This is the floor of a 12 kg benchtop centrifuge. Coordinates in mm: x right, y back from the rotor axis, z up from its underside.

Mates:
- posts, M5: (±92, −72), (±72, 92)
- motor mounts, M5 studs: 50 mm radius, at 90, 210 and 330 degrees
- power supply, M3: x −110 and −86, y −41 and 51
- main board, M3, 10 mm above the underside: (±75, −172), (±75, −72), (−18, −72)
- brake resistor, M4: x 67.5 and 104.5, y −25.5 and 9.5
- earth terminals, M4: (±34, 112)
- snap-in switch: opening 19.2 × 12.9, facing right at x 123, centred at y 68, z 15.5
- snap-in mains inlet: opening 31.2 × 27.2, facing back at y 139, centred at x 0, z 23
- four 20 mm feet: (±98, −130), (±97, 110)

The bowed housing leaves 272 × 358 mm at its widest. Motor and rotor weigh 4 kg. Cooling air must enter from below. Yearly need: 3,000.

One sheet can carry all of this and earth it too. I use 2 mm galvanised steel, cut flat and folded, with a 2 mm inside bend radius. The zinc protects the underside without painting, which would insulate the earth points.

The outline is a run of arcs that follows the housing, 270 × 355 mm.

Switch and inlet need upright walls 2 mm thick, so two tabs, 32 and 44 mm wide, fold up from the sheet. Openings in front of them give the parts room and free the ends of the bends.

Posts and mounts get 5.5 mm clearance holes, and the supply 3.4 mm. The board's standoffs press into 4.2 mm holes, and the M4 studs into 4 mm ones. The feet are glued on, so they need no holes.

Air enters through 18 slots of 22 × 5 mm, seven at the front and eleven at the back, about 1,900 mm² in all. At 5 mm wide they keep fingers out.

The model, in FreeCAD:

```python
"""Base."""

import math

import FreeCAD as App
import Part
from FreeCAD import Vector

THIN = 2
FOOT_H = 12
BASE = [(0, -213.5), (45, -208.5), (80, -194.5), (107, -171.5), (129.5, -136), (135, -45), (123, 82), (111.5, 118.5), (84, 138.5), (45, 141), (0, 141.5)]
SIDES = (1, -1)
POSTS = [(s * x, y) for x, y in ((92, -72), (72, 92)) for s in SIDES]
MOUNTS = [(-50 * math.sin(math.radians(120 * k)), 50 * math.cos(math.radians(120 * k))) for k in range(3)]
SUPPLY_AT = (-90, 5)
SUPPLY_SCREWS = [(a * 12 - 8, b * 46) for a in SIDES for b in SIDES]
MAIN_AT = (0, -122)
MAIN_SCREWS = [*((a * 75, b * 50) for a in SIDES for b in SIDES), (-18, 50)]
RESISTOR_AT = (86, -8)
RESISTOR_STUDS = [(a * 18.5, b * 17.5) for a in SIDES for b in SIDES]
SWITCH_AT, INLET_AT = (123, 68, 27.5), (0, 139, 35)
EARTHS = [(34, 112), (-34, 112), (-26, 45)]  # studs: the first for the mains earth alone, the second to bond the motor across its rubber mounts; the third is that bond's other end, on the motor's own plate, and gets no hole here


def mirrored(half):
    """A whole outline from its right half, which starts and ends on the middle line."""
    return [*half, *((-x, y) for x, y in half[-2:0:-1])]


def bracket(width, z, cut_out, t):
    """An upright in sheet t with a right-angle bend at its foot; its outside is at x = 0 and faces +x."""
    top = z - FOOT_H + cut_out[1] / 2 + 5
    c = math.sqrt(0.5)

    def p(x, z):
        return Vector(x, -width / 2, z)

    profile = Part.Wire([
        Part.LineSegment(p(-2 * t - 4, 0), p(-2 * t, 0)).toShape(),
        Part.Arc(p(-2 * t, 0), p(-2 * t + 2 * t * c, 2 * t - 2 * t * c), p(0, 2 * t)).toShape(),
        Part.LineSegment(p(0, 2 * t), p(0, top)).toShape(),
        Part.LineSegment(p(0, top), p(-t, top)).toShape(),
        Part.LineSegment(p(-t, top), p(-t, 2 * t)).toShape(),
        Part.Arc(p(-t, 2 * t), p(-2 * t + t * c, 2 * t - t * c), p(-2 * t, t)).toShape(),
        Part.LineSegment(p(-2 * t, t), p(-2 * t - 4, t)).toShape(),
        Part.LineSegment(p(-2 * t - 4, t), p(-2 * t - 4, 0)).toShape(),
    ])
    upright = Part.Face(profile).extrude(Vector(0, width, 0))
    corners = [e for e in upright.Edges if e.BoundBox.ZMin > top - 0.01 and e.BoundBox.YLength < 0.01]
    upright = upright.makeFillet(3, corners)
    window = Part.makeBox(t, *cut_out, Vector(-t, -cut_out[0] / 2, z - FOOT_H - cut_out[1] / 2))
    return upright.cut(window)


def slot(x, y, length, d, t):
    """A round-ended slot along y, centred on x, y."""
    r, h = d / 2, (length - d) / 2
    a, b = Vector(x + r, y - h, 0), Vector(x + r, y + h, 0)
    c, e = Vector(x - r, y + h, 0), Vector(x - r, y - h, 0)
    wire = Part.Wire([
        Part.LineSegment(a, b).toShape(),
        Part.Arc(b, Vector(x, y + h + r, 0), c).toShape(),
        Part.LineSegment(c, e).toShape(),
        Part.Arc(e, Vector(x, y - h - r, 0), a).toShape(),
    ])
    return Part.Face(wire).extrude(Vector(0, 0, t))


t = THIN
(sx, sy, sz), (ix, iy, iz) = SWITCH_AT, INLET_AT

outline = [Vector(x, y, 0) for x, y in [*mirrored(BASE), BASE[0]]]
arcs = [Part.Arc(*points).toShape() for points in zip(outline[::2], outline[1::2], outline[2::2])]
base = Part.Face(Part.Wire(arcs)).extrude(Vector(0, 0, t))

cuts = []
for x, y, width, depth in ((sx + 3, sy, 20, 38), (ix, iy + 3, 50, 20)):
    notch = Part.makeBox(width, depth, t, Vector(x - width / 2, y - depth / 2, 0))
    cuts.append(notch.makeFillet(1.4, [e for e in notch.Edges if e.BoundBox.ZLength > t / 2]))

for (cx, cy), holes, d in (((0, 0), POSTS + MOUNTS, 5.5), (SUPPLY_AT, SUPPLY_SCREWS, 3.4), (MAIN_AT, MAIN_SCREWS, 4.2), (RESISTOR_AT, RESISTOR_STUDS, 4), ((0, 0), EARTHS[:2], 4)):
    cuts += [Part.makeCylinder(d / 2, t, Vector(cx + x, cy + y, 0)) for x, y in holes]

for y, count in ((-192, 7), (85, 11)):  # the rotor draws air in here, past the board, the supply and the motor
    cuts += [slot(11 * (i - (count - 1) / 2), y, 22, 5, t) for i in range(count)]

base = base.cut(cuts)

# rocker switch; fused IEC 60320 C14 inlet
switch = bracket(32, sz, (19.2, 12.9), t).translated(Vector(sx, sy, 0))
inlet = bracket(44, iz, (31.2, 27.2), t).rotated(Vector(0, 0, 0), Vector(0, 0, 1), 90).translated(Vector(ix, iy, 0))

result = base.multiFuse([switch, inlet]).removeSplitter()
Part.show(result)
```
